One half of the pistol handle on a car charging connector; the other half closes on it at z = 0. x runs rearward from the connector's rim, y toward the handle's back.

- Nose: neck radius 25.9 between a flange ending at x = 40 and a retainer starting at 46.5, with a 4 mm key on the parting.
- Five 2.9 x 13 screws, heads on this side, at (72, 13), (169, -19), (72, -14), (139, -25), (189, -29). The other half's bosses stop 1.5 short of the parting. At the first two, lugs of a back cover fill the 3 mm gap.
- Cord: 10 mm, clamped at (120, -5), where it runs 19° downward, by a saddle with feet on the parting, crown 4 above them, and 3.5 mm screws 22 apart. It leaves through a soft boot with a 16.2 mm neck, squeezed into a 16 mm opening, at (195, -45), 40° downward.
- A 4 mm tether leaves at (67, -30).
- The back cover closes the handle's back above a seam that runs at y = 20.5 to x = 86, then through (97, 17), (127, 9), (154, -3) and (180, -18) and out through the back. Down to (167, -10) it laps 1.5 over this half's edge.

Pull and push 100 N, rain, -30 to 50 °C. 30,000 a year.

A hand must push and pull 100 N through this half, and it may be dropped in frost. I mould it in flame-retardant polycarbonate with a 2.5 mm wall, open toward the parting.

A rib with gussets, drafted from 2.5 mm at the wall to 2 mm at the parting, stands between flange and retainer and stops the nose when the hand pulls. When it pushes, the shell's front edge, 0.1 mm behind the flange, bears on it first. Half of a 4.1 mm slot, cut into its edge at the parting, takes the key against turning.

Four cross ribs, 1.4 mm thick at the parting and thicker toward the wall, stiffen the grip; each has half of a 15 mm bore for the cord. The belly waves by 3.5 mm at 24 mm pitch, to seat the fingers.

Screw heads sink into wells with at least 2.5 mm of plastic under them. At the three screws without lugs, the bosses stand 1.5 mm proud to meet the other half's. The cord's cradle is 4.7 mm deep, so the saddle presses the sheath to 8.7 mm.

A lip 1.5 mm high along the seam laps into the other half and sheds water. What gets into the tail leaves by a 5 mm drain there, half of it in this part. Surface tension in a 2 mm hole would hold up about 12 mm of water above the wall; in this one it holds up only about 3 mm. With the nose level, water would stand about 18 mm deep in the barrel before it spilled into the grip, so a second 5 mm drain, also half in this part, goes through the barrel's belly and the lip at (58, -30). In the grip each cross rib would dam about 5 mm more, so a slot runs from its bore down to the belly wall, cut 2 mm deep from the parting. I ask the other half's designer for the other halves of both drains and for the same slot in each of that half's cross ribs, which makes the slots 4 mm wide.

The model, in FreeCAD:

```python
"""Lower shell."""

from math import comb, cos, degrees, pi, radians, sin, tan

import FreeCAD as App
import Part
from FreeCAD import Vector

CABLE_D = 10
LANYARD_D = 4
CLAMP_PILOT = 2.8  # for screws of 3.5
SADDLE_PITCH = 22
WELL_R = 25.9
NOSE_END = 40
RETAINER_Z = 48
CUP_END = 62
KEY_W = 4
SKIRT_Z = RETAINER_Z - 1.5
SHELL, LAP, LAP_H, LAP_END = 2.5, 1.2, 1.5, 78  # the seams are lapped, LAP under the skin
GRIP_RIBS, RIB_BORE, RIB_BORE_UP, DRAIN_AT, DRAIN_D = (22, 47, 72, 95), 15, -3, (111, -14), 5
BARREL_DRAIN, RIB_SLOT = (58, -30), 4  # the slots let water past the ribs; half of each is in this shell
FRONT = NOSE_END + 0.1
BARREL_ROWS = [(FRONT, 0, 27, 31.5, 31), (66, 0, 27, 31.5, 31), (84, 0, 27.5, 32, 31), (90, 1, 27, 30, 25),
               (91, 6, 14, 13, 11)]  # control rows: x, middle, back, belly, half width
GRIP_END = 120
GRIP_ROWS = [(-12, 17, 19, 16), (14, 22, 18, 17.5), (41, 20, 18, 17), (67, 19, 19, 17), (94, 17.5, 19, 17),
             (GRIP_END, 13.5, 13.5, 13.5)]  # control rows: along the spine, back, belly, half width
SPINE_AT, SPINE_FALL, SPINE_R = (88, 6), 11, 240
FINGER_START, FINGER_PITCH, FINGER_RISE, FINGERS = 24, 24, 3.5, 3
COVER_EDGE, COVER_END = 20.5, 100
COVER_LEAN, LUG_HALF, WELL_FLOOR, GUSSETS = 15, 1.5, 4, (-18, -9, 0, 9, 16.5)
LANYARD_X = 67
HANDLE_CLAMP = (34, -2.2)
TAIL_NECK = 16

Y, Z = Vector(0, 1, 0), Vector(0, 0, 1)


def pos(x, y, z=0):
    return App.Placement(Vector(x, y, z), App.Rotation())


def rot(axis, angle):
    return App.Placement(Vector(0, 0, 0), App.Rotation(axis, angle))


def pegs(points, z0, z1, d0, d1, turn=0):
    """Round bosses or holes along z, d0 across at z0 and d1 at z1, their seams turned this far from x."""
    return [Part.makeCone(d0 / 2, d1 / 2, z1 - z0).transformed((pos(p.x, p.y, z0) * rot(Z, turn)).toMatrix())
            for p in points]


def pilots(points, mouth, end, d):
    """Cored holes, d across at mid depth, drafted from their mouth."""
    flare = (end - mouth) * tan(radians(0.6))
    return pegs(points, mouth, end, d + flare, d - flare)


def rod(place, d, length):
    """A round bar along the x of this place, centred on it."""
    bar = Part.makeCylinder(d / 2, length, Vector(0, 0, -length / 2))
    return bar.transformed((place * rot(Y, 90)).toMatrix())


def rib(place, x, y, z0, z1, taper=0.55):
    """A rib of x by y at z1, drafted thinner toward z0."""
    ends = []
    for z, inset in ((z1, 0), (z0, (z1 - z0) * tan(radians(taper)))):
        a, b = x / 2 - inset, y / 2 - inset
        ends.append(Part.makePolygon([Vector(-a, -b, z), Vector(a, -b, z), Vector(a, b, z), Vector(-a, b, z),
                                      Vector(-a, -b, z)]))
    return Part.makeLoft(ends, True, True).transformed(place.toMatrix())


def spine(s, up=0):
    """The place s along the grip: x along it, y toward its back."""
    a, b = radians(SPINE_FALL), radians(SPINE_FALL) + s / SPINE_R
    at = pos(SPINE_AT[0] + SPINE_R * (sin(b) - sin(a)), SPINE_AT[1] + SPINE_R * (cos(b) - cos(a)))
    return at * rot(Z, -degrees(b)) * pos(0, up)


def clamped_spline(points, start, end):
    """The cubic spline through these points at even parameters, with these end derivatives."""
    n = len(points) - 1
    poles = list(points)
    for _ in range(30):  # each round brings the poles several times closer
        for k, p in enumerate(points):
            before = poles[k - 1] if k > 0 else poles[1] - start * 2
            after = poles[k + 1] if k < n else poles[n - 1] + end * 2
            poles[k] = (p * 6 - before - after) * 0.25
    poles = [points[0], points[0] + start * (1 / 3)] + poles[1:-1] + [points[-1] - end * (1 / 3), points[-1]]
    curve = Part.BSplineCurve()
    curve.buildFromPolesMultsKnots(poles, [4] + [1] * (n - 1) + [4], [float(k) for k in range(n + 1)], False, 3)
    return curve.toShape()


def arch(place, back, belly, half, full):
    """Half a section, leaning in from the parting for draft; full = 2 is an ellipse at the back."""
    points = []
    for k in range(13):
        a, (high, n) = pi * k / 12, (back, full) if k < 6 else (belly, 2)
        r = (abs(cos(a) / high) ** n + abs(sin(a) / half) ** n) ** (-1 / n)
        points.append(Vector(0, r * cos(a) * (1 - 0.025 * r * sin(a) / high), r * sin(a) - 0.4))
    ends = [Vector(0, -0.025, 1) * (back * pi / 12), Vector(0, -0.025, -1) * (belly * pi / 12)]
    wire = Part.Wire([clamped_spline(points, *ends), Part.makeLine(points[-1], points[0])])
    return wire.transformed(place.toMatrix())


def blend(rows, count):
    """Rows at even steps on the Bezier curve of these control rows."""
    n = len(rows) - 1
    return [[sum(comb(n, i) * t ** i * (1 - t) ** (n - i) * v for i, v in enumerate(column)) for column in zip(*rows)]
            for t in (k / (count - 1) for k in range(count))]


def handle_form(inset):
    """Barrel and grip on the +z side of the parting, this far inside their skin."""
    barrel = [(x - inset * fore, middle, *(v - inset * side for v in sizes))
              for (x, middle, *sizes), fore, side in zip(BARREL_ROWS, (0.4, 0, 0.3, 1, 1), (1, 1, 1, 1, 0.6))]
    grip = [(s - inset * k / 5, *(v - inset for v in sizes)) for k, (s, *sizes) in enumerate(GRIP_ROWS)]
    barrel_arches = [arch(pos(x, middle), *sizes, 3.2) for x, middle, *sizes in blend(barrel, 18)]
    grip_arches = []
    for s, back, belly, half in blend(grip, 34):
        fingers = min(max((s - FINGER_START) / FINGER_PITCH, 0), FINGERS)
        grip_arches.append(arch(spine(s) * rot(Y, -s / GRIP_END),
                                back, belly + FINGER_RISE * sin(pi * fingers) ** 2, half, 2.4))
    form = Part.makeLoft(barrel_arches, True, False, False, 8).fuse(Part.makeLoft(grip_arches, True, False, False, 8))
    return form.common(Part.makeBox(300, 300, 100, Vector(0, -150, 0)))


def cover_field(gap=0):
    """All that lies on the cover's side of its seam."""
    points = [spine(s - gap / 2, up + gap).Base for s, up in ((6, 13), (36, 13), (64, 13), (COVER_END - 8, 12.5))]
    edge = Part.BSplineCurve()
    edge.interpolate(points)
    seam = [Vector(30, COVER_EDGE + gap, 0), Vector(86, COVER_EDGE + gap, 0)]
    rest = Part.makePolygon([points[-1], spine(COVER_END + 8 - gap / 2, 22 + gap).Base, Vector(240, 120, 0),
                             Vector(30, 120, 0), *seam, points[0]])
    field = Part.Face(Part.Wire([edge.toShape()] + rest.Edges))
    return field.translated(Vector(0, 0, -60)).extrude(Vector(0, 0, 120))


HANDLE_SCREWS = [Vector(72, 13, 0), spine(84, 6).Base, Vector(72, -14, 0), spine(60, -14).Base, spine(106, 8.5).Base]
OPENINGS = [(spine(GRIP_END), TAIL_NECK), (pos(LANYARD_X, -30) * rot(Z, 90), LANYARD_D),
            (spine(*DRAIN_AT) * rot(Z, 90), DRAIN_D), (pos(*BARREL_DRAIN) * rot(Z, 90), DRAIN_D)]


def handle_openings():
    return [rod(place, d, 8) for place, d in OPENINGS]


def seam_band(outer, inner, high):
    """A band on the parting between these depths under the skin, clear of the front and the cover."""
    outside, within = [min(handle_form(inset).Faces, key=lambda f: f.CenterOfMass.z).extrude(Vector(0, 0, high))
                       for inset in (outer, inner)]
    front = Part.makeBox(2 * (FRONT + 4), 100, 10, Vector(-FRONT - 4, -50, -5))
    return outside.cut(within).cut(front).cut(cover_field(-3))


def cover_lap():
    """The inner half of the shells' wall, which reaches under the cover's edge."""
    end = App.Placement(spine(LAP_END, 13).Base, App.Rotation(Z, -COVER_LEAN))
    beyond = Part.makeBox(300, 400, 200, Vector(0, -200, -100)).transformed(end.toMatrix())
    return handle_form(LAP + 0.1).cut(cover_field(LAP_H)).cut(beyond)


def shell(fittings):
    """A half shell on the +z side, with the gusseted rib that holds the nose, cross ribs that meet the other's, and these bosses."""
    nose_rib = rib(pos(SKIRT_Z - 1.35, 0), 2.6, 80, 0, 34)
    nose_rib = nose_rib.fuse([rib(pos((NOSE_END + SKIRT_Z) / 2 - 0.2, y), 5.5, 1.8, 0, 34) for y in GUSSETS])
    for tool in (rod(pos(CUP_END / 2, 0), 2 * (WELL_R + 0.2), CUP_END),
                 Part.makeBox(CUP_END, 80, KEY_W + 0.1, Vector(0, -40, -(KEY_W + 0.1) / 2)),
                 Part.makeBox(CUP_END, 30, 38, Vector(0, 15, -19))):
        nose_rib = nose_rib.cut(tool)
    slot = Part.makeBox(4, 40, RIB_SLOT, Vector(-2, -40, -RIB_SLOT / 2))  # from the bore down to the belly wall
    grip_ribs = [rib(spine(s, -8), 1.8, 40, 0, 20).cut(rod(spine(s, RIB_BORE_UP), RIB_BORE, 4))
                 .cut(slot.transformed(spine(s, RIB_BORE_UP).toMatrix())) for s in GRIP_RIBS]
    inside = nose_rib.fuse(grip_ribs + [fittings])
    half = handle_form(0).cut(handle_form(SHELL).cut(inside))
    half = half.cut(cover_field().cut(cover_lap()))
    return half.cut(handle_openings())


clamp = [(spine(*HANDLE_CLAMP) * pos(0, s * SADDLE_PITCH / 2)).Base for s in (1, -1)]
bosses = rib(spine(*HANDLE_CLAMP), 2.2, SADDLE_PITCH, 2, 20, 0.7)
bosses = bosses.fuse(pegs(HANDLE_SCREWS, LUG_HALF, 32, 9.4, 10.4, turn=54)  # seam in the wall at the grip's back
                     + pegs(clamp, 0, 20, 7, 7.5))
bosses = bosses.cut(rod(spine(*HANDLE_CLAMP) * pos(0, 0, -0.3), CABLE_D, 6))

lip = seam_band(LAP + 0.1, SHELL - 0.1, -LAP_H)
for place, d in OPENINGS:
    lip = lip.cut(Part.makeBox(8, d + 1, 8, Vector(-4, -(d + 1) / 2, -4)).transformed(place.toMatrix()))

lower = shell(bosses).fuse(lip)
lower = lower.fuse(pegs(HANDLE_SCREWS[2:], -LUG_HALF, LUG_HALF, 6, 6.2))
lower = lower.cut(pegs(HANDLE_SCREWS, WELL_FLOOR, 32, 6, 7))
lower = lower.cut(pilots(HANDLE_SCREWS, -LUG_HALF, WELL_FLOOR, 3.2))
lower = lower.cut(pilots(clamp, 0, 9.5, CLAMP_PILOT)).removeSplitter()

result = lower.mirror(Vector(0, 0, 0), Z)
Part.show(result)
```
